At the front of an electric nutrunner, the output shaft leaves through a steel nose that sits in the machine plate. A rubber lip seal lies just inside the nose and needs a guard.

Measured from the nose's front face:

- The nose's bore is 22.98 mm, with a 0.5 mm chamfer at its mouth.
- The seal, 23 mm outside, starts 2.5 mm inside.
- The shaft is 16.98 mm in diameter and turns at up to 164 rpm, both ways. It must never touch the guard.
- The socket's shoulder is 7.5 mm in front. Stay within 2 mm of the face.

The guard keeps the seal from working out and shields its lip from dropped bolts and swarf. It sees oil mist and handling, but no working load. It must stay put without attention. 300 are needed a year.

The ring has to hold itself in a plain bore, so I make it a press fit: 23.02 mm outside in 22.98 mm, 0.04 mm of grip. No thread, groove or screw is needed in the nose.

It is 3 mm long. 2.5 mm fills the bore up to the seal, and 0.5 mm stands proud.

The 19.5 mm bore leaves 1.26 mm all round the shaft, while the ring still covers most of the seal's face. Both outer corners have 0.3 mm chamfers to start the press; the bore's front edge is broken too.

It is turned from stainless 303 bar, which machines freely and resists rust without a coating. A coating would change a fit of only 0.04 mm.

CAD program (CadQuery, mm):

```python
"""Nose ring. z runs inward from the ring's own front face, which stands 0.5 mm in front of the nose's front face."""

import cadquery as cq

LEAD = 0.3  # lead-in at holes, seats and spigots
CUP_GRIP = 0.02
SHAFT_NEEDLES = (17, 23, 12)
SHAFT_SEAT = SHAFT_NEEDLES[1] - CUP_GRIP
NOSE_RING_BORE = 19.5
NOSE_RING_LENGTH = 3
NOSE_RING_OUTSIDE = SHAFT_SEAT + 0.04

ring = (
    cq.Workplane("XY")
    .circle(NOSE_RING_OUTSIDE / 2)
    .circle(NOSE_RING_BORE / 2)
    .extrude(NOSE_RING_LENGTH)
    .faces("<Z")
    .edges()
    .chamfer(LEAD)
    .faces(">Z")
    .edges(cq.selectors.RadiusNthSelector(-1))
    .chamfer(LEAD)
)

result = ring
```
